- Carries a track wheel between the two legs of a channel-shaped beam; the same axle serves road wheels and idlers.
- Datum: middle plane of the wheel.
- Beam legs: inner faces at 55 mm either side, each with a 13 mm hole, or a slot of that width at the idler.
- One M12 bolt passes through both legs and draws them together.
- Two ball bearings, bore 20 mm, 14 mm wide, lie from 4 to 18 mm either side.
- Outside each bearing sits a loose sleeve, bore 20.1 mm, 36.6 mm long.
- The bolt's clamping must go through sleeves and inner rings.
- Load: 2.5 kN from the ground and, at the idler, 6 kN from the track at right angles, together 6.5 kN.
- It does not turn. Wet and muddy.
- Needed: 1,200 a year.

One bolt has to hold everything, so the axle is hollow: a 12.5 mm bore passes the M12. I turn it from bright C45 bar and drill half from each end, because the hole is almost nine diameters long.

Sleeves, bearings and the 8 mm between these add up to 109.2 mm. I make the axle 108.8 mm, so the legs close on the sleeves and never on the axle's ends. A collar of 26 mm diameter and 8 mm length keeps the inner rings apart; the seats on both sides are 19.98 mm, so the bearings slide on.

Each bearing passes on 3.25 kN, 43 mm from the axle's end. That is 140 Nm on a section of 20 mm with a 12.5 mm bore, or about 210 MPa, which bright C45 carries. Zinc protects it, seats included, as water gets in under the loose sleeves: I turn the seats to 19.96 mm, and 0.01 mm of zinc all round brings them to 19.98 mm. 1 mm chamfers help assembly.

The model, in build123d:

```python
"""Axle. One bolt goes through it and both legs of the beam. z = 0 is one end, 54.4 mm from the wheel's middle plane."""

from build123d import *

B6204 = (20, 28.6, 47, 14)
JOURNAL_PLAY = 0.02  # comes off each shaft that slides into a bearing or hub
LEAD_IN = 1
BEAM_W = 120
BEAM_T = 5
WHEEL_W = 36
AXLE_PLAY = 0.4  # between each sleeve and the beam, until the bolt draws the beam's legs in
SLEEVE_LENGTH = (BEAM_W - WHEEL_W) / 2 - BEAM_T - AXLE_PLAY
AXLE_LENGTH, AXLE_COLLAR, AXLE_BORE = 2 * SLEEVE_LENGTH + WHEEL_W - 0.4, 26, 12.5
AXLE_SEAT = (AXLE_LENGTH - WHEEL_W) / 2 + B6204[3]
BASE = (Align.CENTER, Align.CENTER, Align.MIN)
Z = Vector(0, 0, 1)


def outline(corners):
    """A closed outline; a corner (u, v, r) is rounded."""
    with BuildSketch() as sketch:
        Polygon(*[c[:2] for c in corners], align=None)
        for corner in corners:
            if len(corner) > 2:
                fillet(sketch.vertices().sort_by_distance((*corner[:2], 0))[0], corner[2])
    return sketch.sketch


def drill(points, way, d, depth):
    """Holes that start at the points and run the given way."""
    with Locations(*[Plane(p, z_dir=way).location for p in points]):
        Cylinder(d / 2, depth, align=BASE, mode=Mode.SUBTRACT)


def turn(section, mode=Mode.ADD):
    """A body of revolution about z through (r, z) corners."""
    revolve(Plane.XZ * outline(section), Axis.Z, mode=mode)


def shaft_section(steps):
    """The section of a stepped shaft from (diameter, length) steps, with a lead-in at both ends."""
    corners, z = [], 0
    for d, length in steps:
        corners += [(d / 2, z), (d / 2, z + length)]
        z += length
    first, last = corners[0][0], corners[-1][0]
    return [(0, 0), (first - LEAD_IN, 0), (first, LEAD_IN), *corners[1:-1], (last, z - LEAD_IN), (last - LEAD_IN, z), (0, z)]


seat = (B6204[0] - JOURNAL_PLAY, AXLE_SEAT)
with BuildPart() as axle:
    turn(shaft_section([seat, (AXLE_COLLAR, AXLE_LENGTH - 2 * AXLE_SEAT), seat]))
    drill([(0, 0, 0)], Z, AXLE_BORE, AXLE_LENGTH)

result = axle.part
```
